- This plate joins a front wheel's spindle to its steering knuckle. Datum: the spindle's axis.
- The spindle has a press seat of 25.06 mm. Its 36 mm head bears on the plate's inner face, and a 35 mm ring is clamped against the outer face.
- Two ears, each 8 mm thick, are welded edge-on to the inner face. One lies from 32 to 40 mm above the axis, the other the same distance below. Both run from 50 mm ahead of the axis to 25 mm behind it.
- Worst load: the tyre slides against a kerb with 1.9 kN sideways, 232 mm below the axis.
- Spray and salt.
- Ten a year, left and right alike.

The kerb load twists the spindle with 1.9 kN × 232 mm = 441 N m. The plate passes half of that to each ear, 220 N m. Its weakest section is beside the bore, where 88 − 25 = 63 mm of width remains. At 10 mm thick that has a modulus of 1,050 mm³, so the stress is 210 MPa. S355 carries it and welds well; S235 would leave almost nothing in hand.

The outline follows the ears with room for a weld bead all round: 8 mm above and below, 6 ahead and 7 behind. That makes 88 × 96 mm, with the bore off centre because the ears reach further forward.

The blank is laser-cut with 8 mm corners. The laser leaves the bore at 24.5 mm. It is reamed to 25 mm only once the ears are welded on, since a press fit of 0.06 mm needs a truer hole than the laser leaves, and the welds would pull a finished one out of true.

The part in FreeCAD (millimetres):

```python
"""Knuckle plate."""

import FreeCAD as App
import Part
from FreeCAD import Vector

THICK_PLATE = 8
EAR_GAP = 64
CASTER_TRAIL = 20  # the kingpins stand so far ahead of the wheels, which therefore centre themselves
BACK_T = 10
SPINDLE_D = 25

half = EAR_GAP / 2 + THICK_PLATE + 8
left, right = -36 - CASTER_TRAIL, 32

plate = Part.makeBox(right - left, 2 * half, BACK_T, Vector(left, -half, 0))
corners = [e for e in plate.Edges if e.BoundBox.ZLength > BACK_T / 2]
plate = plate.makeFillet(8, corners)

result = plate.cut(Part.makeCylinder(SPINDLE_D / 2, BACK_T + 2, Vector(0, 0, -1)))
Part.show(result)
```
